This is the fixed half of an outside hinge on a drone dock's lid; it carries one end of the hinge pin.

Requirements, measured from the pin's axis:

- It mounts on a flat steel panel whose outer face lies 10 mm behind the axis.
- The pin is 7.95 mm in diameter and does not need to turn in this part.
- The lid's hinge leaf is 40 mm wide, turns on the same pin and has a barrel of 8 mm radius. It needs 1.2 mm of clearance beside this part.
- With the lid open, its lining comes within 7 mm of the panel from 18 mm below the axis downward.
- Worst load: 630 N square to the panel, at the middle of the leaf's width, when the lid drive stalls.
- Always outdoors, and in plain view.
- 16,000 a year.

The shape is the same all along the pin, so it can be sawn from a 6063-T6 extrusion, then drilled and reamed. Anodising protects it and gives it a finished look.

The barrel has the leaf's 8 mm radius and an 8 mm bore. A 4 mm flange reaches 21 mm above and below the axis and stays clear of the open lid's lining.

The load acts off to one side, so the base tends to tip about its far edge. At a width of 26 mm, with four M4 screws 14 mm apart along the pin, the two screws nearest the leaf take about 680 N each. Over the 7 mm from screw to barrel this bends a strip 13 × 4 mm: 680 × 7 / 34.7 = 137 MPa. The alloy yields at about 170 MPa or more, so 4 mm is not generous. A 3 mm radius eases the corner.

The part in build123d (millimetres):

```python
"""Hinge base."""

from math import atan2, cos, radians, tan
from build123d import *

BODY_X = 240
HINGE_X = 250
PIN_D = 8
KNUCKLE = 8
HINGE_BASE_W = 26
HINGE_BASE_T = 4
ADD = Mode.ADD
CUT = Mode.SUBTRACT
X, Y, Z = Vector(1, 0, 0), Vector(0, 1, 0), Vector(0, 0, 1)


def slope(angle):
    return tan(radians(angle))


def both_sides(half, across=1):
    """The corners, and their mirror images in the first (0) or second (1) coordinate."""
    return [*half, *(tuple(-v if i == across else v for i, v in enumerate(p)) for p in reversed(half))]


def outline(corners, inset=0):
    """A sketch through corners (u, v) or (u, v, radius), moved inward by inset."""
    spots = [Vector(c[0], c[1]) for c in corners]
    hand = 1 if sum(a.cross(b).Z for a, b in zip(spots, spots[1:] + spots[:1])) > 0 else -1
    turns = []
    for k, spot in enumerate(spots):
        come, go = (spot - spots[k - 1]).normalized(), (spots[(k + 1) % len(spots)] - spot).normalized()
        bend = atan2(come.cross(go).Z, come.dot(go))
        spot += Z.cross(come + go).normalized() * (hand * inset / cos(bend / 2))
        if len(corners[k]) < 3 or not corners[k][2]:
            turns.append([spot])
            continue
        r = max(corners[k][2] - inset * (1 if bend * hand > 0 else -1), 0.2)
        reach = r * abs(tan(bend / 2))
        turns.append([spot - come * reach, spot + (go - come).normalized() * (r / cos(bend / 2) - r), spot + go * reach])
    edges = []
    for turn, following in zip(turns, turns[1:] + turns[:1]):
        if len(turn) == 3:
            edges.append(Edge.make_three_point_arc(*turn))
        if (following[0] - turn[-1]).length > 1e-6:
            edges.append(Edge.make_line(turn[-1], following[0]))
    return Face(Wire(edges))


def prism(corners, axis, start, end, draft=0, inset=0, mode=ADD):
    """An outline drawn out along an axis, narrowing by the draft. It lies in (y, z) for "x", (x, z) for "y" and (x, y) for "z"."""
    plane, way = {"x": (Plane.YZ, X), "y": (Plane.XZ, Y), "z": (Plane.XY, Z)}[axis]
    first = Pos(way * start) * (plane * outline(corners, inset))
    if not draft:
        return extrude(first, end - start, dir=way, mode=mode)
    last = Pos(way * end) * (plane * outline(corners, inset + abs(end - start) * slope(draft)))
    return loft([first, last], ruled=True, mode=mode)


def pegs(spots, way, d, length, draft=0, mode=ADD):
    """Round bosses from each spot, narrowing by the draft."""
    with Locations(*(Plane(Vector(spot), z_dir=way) for spot in spots)):
        foot = (Align.CENTER, Align.CENTER, Align.MIN)
        if draft:
            return Cone(d / 2, d / 2 - length * slope(draft), length, align=foot, mode=mode)
        return Cylinder(d / 2, length, align=foot, mode=mode)


def holes(spots, way, d, depth, draft=0):
    return pegs(spots, way, d, depth, draft, CUT)


HINGE_BASE_HOLES = [(y, z) for y in (-7, 7) for z in (-15, 15)]
HINGE_BASE = both_sides([(KNUCKLE, KNUCKLE, KNUCKLE), (-6, KNUCKLE, 3), (-6, 21, 1), (-10, 21, 1)])

back = BODY_X - HINGE_X
with BuildPart() as base:
    prism(HINGE_BASE, "y", -HINGE_BASE_W / 2, HINGE_BASE_W / 2)
    holes([(0, -HINGE_BASE_W / 2, 0)], Y, PIN_D, HINGE_BASE_W)
    holes([(back, y, z) for y, z in HINGE_BASE_HOLES], X, 4.5, HINGE_BASE_T)

result = base.part
```
